- Background: each drive wheel of a warehouse robot shares a rocking arm with a caster. The arm is a 10 mm steel plate. This part is the arm's pivot bearing housing.
- Datum: pivot axis, with z = 0 at the plate's middle and outward positive.
- It turns on a fixed 20 mm axle between two lugs whose faces stand at z = ±43.75.
- It holds two flanged bushes: 23 outside, sleeve 15 long, flange 30 × 1.5.
- Side play: about 0.25 mm at each lug.
- Worst load: 3.2 kN across the axis, together with 80 N m that tries to tilt the arm sideways.
- Motion: 2.5° each way, all day, over floor joints.
- Nothing may reach beyond 25 mm from the axis, where a chassis rib passes.
- Quantity: 3,000 a year.

The tilting moment decides the length. I fill the gap between the lugs: 84 mm of boss plus two 1.5 mm flanges leaves 0.25 mm at each side. The sleeves' centres are then 69 mm apart, so the worse bush carries 3,200/2 + 80,000/69 ≈ 2,760 N, or 9 MPa on 20 × 15 mm.

It is turned from S355 bar, which welds well to the arm's plate. A 32 mm neck goes through the plate, and a 35 mm shoulder at z = -5 stops against the plate's inner face, so the boss is located before welding. The neck leaves 4.5 mm of wall round the 23 mm bore.

The bore runs straight through, so one reamer sizes both bush seats in line. That happens after welding, because the heat would pull a finished bore out of round. A 1 mm chamfer at each mouth leads the bushes in.

CAD program (build123d, mm):

```python
"""Carrier boss. It is welded through the web, and has a bush in each end."""

from build123d import *

WEB_T = 10
CARRIER_BOSS_D = 35
CARRIER_BOSS_NECK = 32
CARRIER_BOSS_L = 84
LINER_D = 23


def turned(profile):
    """A piece revolved about z from its half section, given as (diameter, z)."""
    with BuildPart() as piece:
        with BuildSketch(Plane.XZ):
            Polygon(*[(d / 2, z) for d, z in profile], align=None)
        revolve(axis=Axis.Z)
    return piece.part


BOSS_END = CARRIER_BOSS_L / 2
BOSS_NECK = [(CARRIER_BOSS_NECK - 1, BOSS_END), (CARRIER_BOSS_NECK, BOSS_END - 0.5), (CARRIER_BOSS_NECK, -WEB_T / 2)]

mouth = LINER_D + 2

result = turned([*BOSS_NECK, (CARRIER_BOSS_D, -WEB_T / 2), (CARRIER_BOSS_D, -BOSS_END), (mouth, -BOSS_END), (LINER_D, 1 - BOSS_END), (LINER_D, BOSS_END - 1), (mouth, BOSS_END)])
```
